- Right-hand end of a slide conveyor: locates two screw spirals, their gears and the motor.
- Datum in mm: x rearward from the machine's front, z up from the bench.
- Spirals: axes (75,140) and (177,140), in pressed bushes 12 across. They push outward on this plate. The motor stalls at 0.2 N·m; in grooves of 3.2 pitch that is 2π × 200/3.2 = 393 N.
- Gears outside, module 1: 20-tooth pinions on spirals and motor, 48-tooth idlers on 6 mm studs at (102,119.3) and (150,119.3).
- Motor inside: axis (150,85.3), boss 12, M3 threads 15.5 either side.
- Phase must be visible with the pinions on: rear spiral at 0°, front at 9° above the rearward horizontal.
- Screws: chassis (70,50), (170,50) and panel (190,72), (190,112) from outside; shelf nuts at (66,106), (176,106) inside.
- Chassis floor at z 36, panel at x 202.
- 1,000 yearly, at 15 to 30 °C.

Gear centres and spiral axes must agree, so all are in one flat plate of 4 mm 6061-T6. The outline is laser cut. The bush and stud bores are drilled undersize and reamed to H7, because pressed parts need true holes and a drill alone can cut wider than the press allows, and the M3 threads are tapped.

The thrust acts 34 mm above the shelf screws. Spread over the plate's width there, less two holes, the stress is 393 × 34/(136 × 4²/6) = 37 MPa, far below the alloy's yield of about 240 MPa. The 4 mm also gives the M3 screws eight turns of thread at 0.5 pitch.

The idler bores lie 34 mm from the spiral axes and 48 mm from each other, the sums of the pitch radii. The motor's bore is 34 mm below the rear idler. It is 12.4 mm wide, so the motor's boss centres it within 0.2 mm.

Two lines engraved 0.3 mm deep run from 11.5 to 15 mm from the spiral axes. The pinions end at 11 mm, so the lines stay in sight. The plate measures 143 × 114 mm and clears floor and panel by 3 mm.

The part in build123d (millimetres):

```python
"""Drive plate, drawn lying flat: x is the brief's x, y is the brief's z, and z runs outward from the inner face (0) to the gear side (4)."""

from math import atan2, cos, degrees, radians, sin, sqrt
from build123d import *

def polar(r, angle):
    return r * cos(radians(angle)), r * sin(radians(angle))


BASE = 36
PLATE_IN, PLATE_OUT = 196, 200
PANEL_X = 202
SIDE_SCREWS, PANEL_SCREWS, SHELF_SCREWS = [(70, 50), (170, 50)], [(190, 72), (190, 112)], [(66, 106), (176, 106)]
CLEAR = {3: 3.4, 4: 4.5}
TRACK_X, SPIRAL_GAP, AXIS_Z = 126, 102, 140
FRONT_X, REAR_X = TRACK_X - SPIRAL_GAP / 2, TRACK_X + SPIRAL_GAP / 2
TIMING_MARK = (11.5, 15)  # the spirals are in phase when the dots on their pinions face these lines
SHAFT_D = 6
BUSH_D = 12
PINION = 20
IDLER = 48
MESH = (PINION + IDLER) / 2
IDLER_Z = AXIS_Z - sqrt(MESH ** 2 - ((SPIRAL_GAP - IDLER) / 2) ** 2)
IDLERS = [(TRACK_X + IDLER / 2, IDLER_Z), (TRACK_X - IDLER / 2, IDLER_Z)]
DRIVE = (IDLERS[0][0], IDLER_Z - MESH)
MOTOR_HOLES = (-15.5, 15.5)
MOTOR_BOSS = 12
SUB = Mode.SUBTRACT


def at_z(z):
    return Plane.XY.offset(z)


def rect(u, v, radius=0):
    """A rectangle from u[0] to u[1] and from v[0] to v[1]."""
    with BuildSketch() as s:
        with Locations((sum(u) / 2, sum(v) / 2)):
            Rectangle(abs(u[1] - u[0]), abs(v[1] - v[0]))
        if radius:
            fillet(s.vertices(), radius)
    return s.sketch


def engrave(plane, lines):
    with BuildSketch() as s:
        for start, end in lines:
            SlotCenterPoint((start + end) / 2, end, 0.15)
    extrude(plane * s.sketch, -0.3, mode=SUB)


def make_end_plate(drive=False):
    with BuildPart() as p:
        with BuildSketch():
            add(rect((56, PANEL_X - 3), (BASE + 3, AXIS_Z + 13), 3))
            with Locations((FRONT_X, AXIS_Z), (REAR_X, AXIS_Z)):
                Circle(BUSH_D / 2, mode=SUB)
            with Locations(*SIDE_SCREWS, *PANEL_SCREWS):
                Circle(3 / 2, mode=SUB)
            with Locations(*SHELF_SCREWS):
                Circle(CLEAR[3] / 2, mode=SUB)
            if drive:
                with Locations(*IDLERS):
                    Circle(SHAFT_D / 2, mode=SUB)
                with Locations(DRIVE):
                    Circle(MOTOR_BOSS / 2 + 0.2, mode=SUB)
                    with Locations(*[(dx, 0) for dx in MOTOR_HOLES]):
                        Circle(CLEAR[3] / 2, mode=SUB)
        extrude(amount=PLATE_OUT - PLATE_IN)
    return p.part


def meshed(centre, teeth, phase, other, other_teeth):
    """The angle of a tooth of the gear at other that meshes with the gear at centre."""
    line = degrees(atan2(other[1] - centre[1], other[0] - centre[0]))
    return (line + 180 + (180 - (phase - line) * teeth) / other_teeth) % (360 / other_teeth)


IDLER_PHASES = [meshed((REAR_X, AXIS_Z), PINION, 0, IDLERS[0], IDLER)]
IDLER_PHASES.append(meshed(IDLERS[0], IDLER, IDLER_PHASES[0], IDLERS[1], IDLER))
FRONT_PHASE = meshed(IDLERS[1], IDLER, IDLER_PHASES[1], (FRONT_X, AXIS_Z), PINION)
TIMING_LINES = [[Vector(x, AXIS_Z) + polar(r, phase) for r in TIMING_MARK] for x, phase in ((REAR_X, 0), (FRONT_X, FRONT_PHASE))]

with BuildPart() as p:
    add(make_end_plate(drive=True))
    engrave(at_z(PLATE_OUT - PLATE_IN), TIMING_LINES)

result = p.part
```
